A corrugated conduit, 29 across, brings two cables to a robot's elbow. This cover closes the elbow's side opening and carries the conduit's gland.

Measure outward from the robot's middle plane, and across from the opening's centre. The elbow's flat face is at 82, with a 46 mm opening and four M5 threads, 9 deep, at ±41 by ±30. A rubber gasket takes up 0.8. The upper arm swings past nearby and reaches out to 156; the conduit has to start beyond it, pointing straight out. The gland has an M32 × 1.5 thread 15 long and a hexagon 48 over its corners. Cable plugs up to 15 × 15 × 52 are drawn through.

Expect coolant mist, and someone leaning on the gland with 300 N. Weight here loads the shoulder drive. 1,200 a year.

The job is a flange with a long hollow snout. In A356 it is light, and sand casting forms the hollow at this volume without an expensive die.

The flange is 100 × 78 and 5 thick, just enough to surround the four screws. The snout ends 182 from the middle plane, 26 beyond the upper arm. It narrows from 70 to 54 across, which also lets the pattern draw. Its end face is 48 across, as wide as the gland's hexagon.

The wall is 4.3 to 4.7. Load doesn't set it: 300 N at the end gives about 2 MPa at the root. It is a wall that sand casting fills reliably.

The seat, the end face that the gland seals on, its thread, 12 deep, and four 5.5 holes are machined. The metal round the thread is thicker than the wall that feeds it, so a small void may remain there.

CAD program (OpenSCAD, mm):

```openscad
// Elbow side cover. Y runs outward from the robot's middle plane; the opening's centre is at x = -46, z = 16.

$fn = 192;
eps = 0.01;

GASKET_GAP = 0.8;
GLAND_D = 32;
SIDE_FACE = 82;
SIDE_SEAT = SIDE_FACE + GASKET_GAP;
GLAND_AT = [-46, 16];         // (x, z)
SIDE_FLANGE = [100, 78, 5];
FLANGE_RADIUS = 14;
FLANGE_TAPER = 2;
SNOUT = [70, 54];             // diameters at the root and the tip
SNOUT_END = 182;
SIDE_BOLT_D = 5.5;
SIDE_BOLT_AT = [41, 30];      // each way from the opening's centre
SIDE_BOLT_MOUTH = SIDE_SEAT + SIDE_FLANGE[2];
SNOUT_GLAND_FLOOR = SNOUT_END - 12;

// The modules below stand on the opening's axis, with z running outward.

module side_flange() {
    u = SIDE_FLANGE[0] / 2 - FLANGE_RADIUS;
    v = SIDE_FLANGE[1] / 2 - FLANGE_RADIUS;
    hull()
        for (x = [-u, u], y = [-v, v])
            translate([x, y, SIDE_SEAT])
                cylinder(h = SIDE_FLANGE[2], r1 = FLANGE_RADIUS,
                         r2 = FLANGE_RADIUS - SIDE_FLANGE[2] * tan(FLANGE_TAPER));
}

module side_cover_outside() {
    start = SIDE_BOLT_MOUTH;
    root = SNOUT[0] / 2;
    tip = SNOUT[1] / 2;
    side_flange();
    rotate_extrude()
        polygon([
            [0, start - eps], [root + 2, start - eps], [root + 2, start],
            [root, start + 3], [tip, SNOUT_END - 3],
            [tip - 3, SNOUT_END], [0, SNOUT_END]
        ]);
}

module side_cover_rooms() {
    root = SNOUT[0] / 2 - 4.5;
    tip = SNOUT[1] / 2 - 4.5;
    rotate_extrude()
        polygon([
            [0, SIDE_SEAT - eps], [root + 0.5, SIDE_SEAT - eps], [root + 0.5, SIDE_SEAT],
            [tip + 1, SNOUT_GLAND_FLOOR], [0, SNOUT_GLAND_FLOOR]
        ]);
}

module side_bolts() {
    for (u = [-1, 1] * SIDE_BOLT_AT[0], v = [-1, 1] * SIDE_BOLT_AT[1])
        translate([u, v, SIDE_SEAT - eps])
            cylinder(h = SIDE_FLANGE[2] + 2 * eps, d = SIDE_BOLT_D);
}

module snout_gland() {
    translate([0, 0, SNOUT_GLAND_FLOOR - eps])
        cylinder(h = SNOUT_END - SNOUT_GLAND_FLOOR + 2 * eps, d = GLAND_D);
}

translate([GLAND_AT[0], 0, GLAND_AT[1]])
    rotate([-90, 0, 0])
        difference() {
            side_cover_outside();
            side_cover_rooms();
            side_bolts();
            snout_gland();
        }
```
